One of these holds each end of a conveyor's drive roller, at the outer end of a side rail: 120 a year. Take the roller's axis as datum, and the face toward the belt. A sealed ball bearing, 17 x 35 x 10 mm, sits flush with that face; its inner ring is 23 mm across at the rim. At one end of the roller a 15 mm shaft passes on through the block to a chain drive. The rail is 40 mm thick and 80 high, and its end face stands 40 mm from the axis. It has two M8 threads, 24 deep, 20 mm above and below the axis and 20 behind the face. The chain loads the bearing with up to 650 N, mostly downward, and the belt pulls the block toward the rail. The other side faces the next conveyor.

The belt presses the block onto the rail's end, so the screws only have to resist the chain: 650 N x 40 mm = 26 N·m, or 650 N on each of two M8 screws 40 mm apart. That is light work, and aluminium is ample.

I mill it from 6061 in the rail's own 40 x 80 mm section, rounded to a 40 mm radius round the axis so that the next conveyor can come close. The bearing's seat is 10 mm deep and 0.01 mm under size for a light press. Behind it a 28 mm relief, 1 mm deep, keeps the inner ring from rubbing. A 20 mm bore then runs through, so the same block serves the driven and the plain end.

The screws go in from the rounded side, right through the block into the rail. Their heads are sunk to 20 mm below the nose, and their holes keep over 5 mm of wall from the shaft's bore and from the bearing's seat.

The part in OpenSCAD (millimetres):

```openscad
// Bearing block. The roller's axis is z; z = 0 faces the belt, the rail lies toward +x.

$fn = 96;

CLEAR = 9;         // M8
COUNTERBORE = 14;  // M8
LEAD_IN = 0.5;
GRIP = 0.01;
PROFILE_W = 40;
PROFILE_H = 80;

r = PROFILE_H / 2;
eps = 0.01;

// A bore from z = 0 downward.
module hole(d, depth) {
    translate([0, 0, -depth])
        cylinder(d = d, h = depth + eps);
}

// Bore with a lead-in.
module seat(d, depth) {
    hole(d, depth);
    translate([0, 0, -LEAD_IN])
        cylinder(r1 = d / 2, r2 = d / 2 + LEAD_IN + eps, h = LEAD_IN + eps);
}

// A screw hole along +x, with its head sunk at the start.
module counterbored(sink, depth) {
    rotate([0, 90, 0]) {
        cylinder(d = CLEAR, h = depth + eps);
        cylinder(d = COUNTERBORE, h = sink);
    }
}

difference() {
    translate([0, 0, -PROFILE_W])
        linear_extrude(PROFILE_W) {
            circle(r, $fn = 192);
            translate([0, -r])
                square([r, 2 * r]);
        }

    seat(35 - GRIP, 10);  // bearing 6003
    hole(28, 11);
    hole(20, PROFILE_W + eps);

    for (s = [-1, 1])
        translate([-r, s * PROFILE_W / 2, -PROFILE_W / 2])
            counterbored(20, 2 * r);
}
```
